- A loose lid over four lead-acid batteries in a platform's deck. It must let charging gas out and come off by hand.
- Datum: platform centre, x lengthwise, y across. The opening below runs from x = 25 to 710 and y = -400 to 400, in a flat steel roof. At x = 392 an ear of the roof, 44 mm wide, reaches in from each side to y = ±350 and takes a lock.
- Neighbouring lids meet it at x = 0 and x = 768. The lids' outer edges may reach y = ±480.
- Two captive M10 locks screw into the roof at x = 392, y = ±372.
- Two recessed folding handles, each with a tub 98 × 86 mm and M4 screws 116 mm apart.
- Acid fumes beneath, shoes and dropped tools above.
- The batteries' eight poles are 26 mm thick and uncovered. Four stand in a row at x = 70 and four at x = 310, their tops 68 mm under the lid.
- 60 a year.

Gas collects under the highest surface, so the lid itself has to be the vent. I cut 80 slots, each 86 × 8 mm, in two fields near its ends. Air can then enter through one field and leave through the other. In the far field, two of the five columns lie over the roof's edge and vent nothing. The remaining 64 slots give about 430 cm².

The lid alone doesn't keep every dropped tool off the batteries. The near field lies right over the poles at x = 70, and a screwdriver thinner than 8 mm can fall through a slot and short them, if they're bare, amid the charging gas. So I've asked the batteries' designer for an insulating cap on each of the eight 26 mm poles, covering its cable lug too. A cap may stand up to 20 mm above its pole, which leaves 48 mm free under the lid. The caps must be on before the lid is fitted.

The lid is flat 5 mm S235, 764 × 950 mm, with 2 mm left free at each seam. It overlaps the opening by 75 mm along both sides, so it needs no frame. It weighs about 25 kg, which two people lift easily by handles 564 mm apart. Their cut-outs are 100 × 88 mm, and the M4 threads are tapped straight into the plate.

The corners are cut back by 60 mm and rounded. Laser cutting makes every opening in one go, and powder coat keeps the fumes off the steel.

The part in FreeCAD (millimetres):

```python
"""Battery hatch."""

import FreeCAD as App
import Part
from FreeCAD import Vector

CLEAR = {3: 3.2, 4: 4.5, 5: 5.5, 6: 6.6, 8: 9, 10: 11, 12: 13.5, 16: 17.5, 20: 22}
HATCH_T, HATCH_Y, HATCH_CORNER, HATCH_GAP, SEAMS = 5, 475, 60, 4, (0, 768, 1528, 2092)
HANDLE_X, HANDLE_Y, HANDLE_CUT, HANDLE_SCREWS, LOCK_Y = (392, 1148, 1802), 282, (100, 88), 116, 372
VENT_X, VENT_ROWS, VENT_PITCH, VENT_SLOT, VENT_COUNT, VENT_STEP = (92, 692), 5, 22, (86, 8), 8, 100
WINDOW_X, WINDOW = 1960, 80


def upright(shape):
    return [e for e in shape.Edges if e.BoundBox.ZLength > HATCH_T / 2]


def holes(d, *spots):
    """Round holes through the hatch."""
    return [Part.makeCylinder(d / 2, HATCH_T, Vector(x, y, 0)) for x, y in spots]


def rounded_cut(x, y, length, width, radius):
    box = Part.makeBox(length, width, HATCH_T, Vector(x - length / 2, y - width / 2, 0))
    return box.makeFillet(radius, upright(box))


def vent_slot(length, width):
    """Slot along y, centred on the origin."""
    r = width / 2
    h = length / 2 - r
    a, b, c, d = Vector(r, -h, 0), Vector(r, h, 0), Vector(-r, h, 0), Vector(-r, -h, 0)
    outline = Part.Wire([
        Part.LineSegment(a, b).toShape(),
        Part.Arc(b, Vector(0, h + r, 0), c).toShape(),
        Part.LineSegment(c, d).toShape(),
        Part.Arc(d, Vector(0, -h - r, 0), a).toShape(),
    ])
    return Part.Face(outline).extrude(Vector(0, 0, HATCH_T))


k = 0

low, high = SEAMS[k] + HATCH_GAP / 2, SEAMS[k + 1] - HATCH_GAP / 2
hatch = Part.makeBox(high - low, 2 * HATCH_Y, HATCH_T, Vector(low, -HATCH_Y, 0))
hatch = hatch.makeChamfer(HATCH_CORNER, upright(hatch))
hatch = hatch.makeFillet(10, upright(hatch))

cuts = []
for s in (-1, 1):
    cuts.append(rounded_cut(HANDLE_X[k], s * HANDLE_Y, *HANDLE_CUT, 8))
    cuts += holes(4, *[(HANDLE_X[k] + side * HANDLE_SCREWS / 2, s * HANDLE_Y) for side in (-1, 1)])
    cuts += holes(CLEAR[10], (HANDLE_X[k], s * LOCK_Y))
if k == 0:
    slot = vent_slot(*VENT_SLOT)
    for x in VENT_X:
        for i in range(VENT_ROWS):
            for j in range(VENT_COUNT):
                cuts.append(slot.translated(Vector(
                    x + (i - (VENT_ROWS - 1) / 2) * VENT_PITCH,
                    (j - (VENT_COUNT - 1) / 2) * VENT_STEP,
                    0,
                )))
if k == 2:
    cuts.append(rounded_cut(WINDOW_X, 0, WINDOW, WINDOW, 6))

result = hatch.cut(cuts)
Part.show(result)
```
